When a 25 kg battery pack is lowered into a car, two fitters can't see the cross member under its front feet. Each foot therefore needs a pin that finds a hole in that member and guides the pack down onto its place.

Datum: the top face of the foot, a steel sheet 2.28 mm thick with a round hole of 10.2 mm. A rubber buffer with a 9 mm bore is pushed onto the pin from below and ends 14 mm under the datum; the pin must hold it by its stretch. The member begins where the buffer ends. Above the foot, keep the pin low. It takes sideways knocks during fitting and is idle afterwards. The pack needs two, so 400,000 a year.

The shank is 10 mm: it drops into the 10.2 mm hole and stretches the buffer's bore by 1 mm, which holds the rubber.

It reaches 30 mm below the foot's top, so 16 mm stands out under the buffer. The last 7 mm taper to 5.4 mm, which lets the pin enter a hole that is up to 2.3 mm off line; the 9 mm above the taper then guide.

A head of 14 x 1.6 mm stops it on the foot and gives a seat for the weld. At 400,000 a year cold heading suits this shape: one blow cones the tip, a second flattens the head, and no chips are cut. C10C flows well and welds well. The pin is painted together with its foot.

The part in FreeCAD (millimetres):

```python
"""Locating pin. It finds its hole in the car's cross member as the pack is lowered in."""

import FreeCAD as App
import Part
from FreeCAD import Vector

PIN_D, PIN_LENGTH, PIN_HEAD, PIN_POINT = 10, 30, (14, 1.6), (5.4, 7)  # head and point: diameter, length


def turned(profile):
    """A solid about Z from a half section of (radius, z)."""
    points = [Vector(r, 0, z) for r, z in profile]
    face = Part.Face(Part.makePolygon(points + points[:1]))
    return face.revolve(Vector(0, 0, 0), Vector(0, 0, 1), 360)


def pin_shank():
    tip, point = PIN_POINT
    return [(0, -PIN_LENGTH), (tip / 2, -PIN_LENGTH), (PIN_D / 2, point - PIN_LENGTH), (PIN_D / 2, 0)]


def pin_head():
    head, height = PIN_HEAD
    return [(head / 2, 0), (head / 2, height / 2), ((head - height) / 2, height), (0, height)]


pin = turned(pin_shank() + pin_head())

result = pin
Part.show(result)
```
